A cross pin joins the rod of an air gripper to two rollers that swing its fingers. 20,000 pins a year are needed.

- The rod's round head is 8.5 mm across. Measured from its axis, a slot takes up 2.25 mm to each side, and the cheeks beyond it have holes of 3 H6. On the side where the pin goes in, the mouth is countersunk to 3.8 mm.
- Two rollers, bore 3.05 mm and length 2.2 mm, turn on the pin in the slot.
- The head slides in a slot 9 mm high, so nothing may stand out of it.
- The pin must not creep or turn, and there is no room for a clip.
- Worst load: 146 N through one roller, less in the other direction, with grease.

With no room for a clip, the fit has to hold the pin. A 3 H6 hole may be up to 3.006 mm, so I grind the pin to 3.010 to 3.014 mm. It is then 0.004 to 0.014 mm tight in any hole, and still free in the rollers.

The rollers run straight on it, so it is bearing steel, cut from wire, hardened and ground.

With 146 N on one roller the nearer cheek takes 110 N, 1.1 mm from the load. That bends the pin with about 123 N mm, or 46 MPa, so strength doesn't set the diameter.

At 8 mm long it ends 0.25 mm inside the head on each side. The ends have 0.3 mm chamfers, which start it in the first hole and find the second.

CAD program (CadQuery, mm):

```python
"""Drive pin."""

import cadquery as cq

MOUTH = 0.3  # chamfer at each end of the pin
DRIVE_PIN_D = 3.01
DRIVE_PIN_L = 8

result = (
    cq.Workplane("XY")
    .circle(DRIVE_PIN_D / 2)
    .extrude(DRIVE_PIN_L / 2, both=True)
    .faces("<Z or >Z")
    .edges()
    .chamfer(MOUTH)
)
```
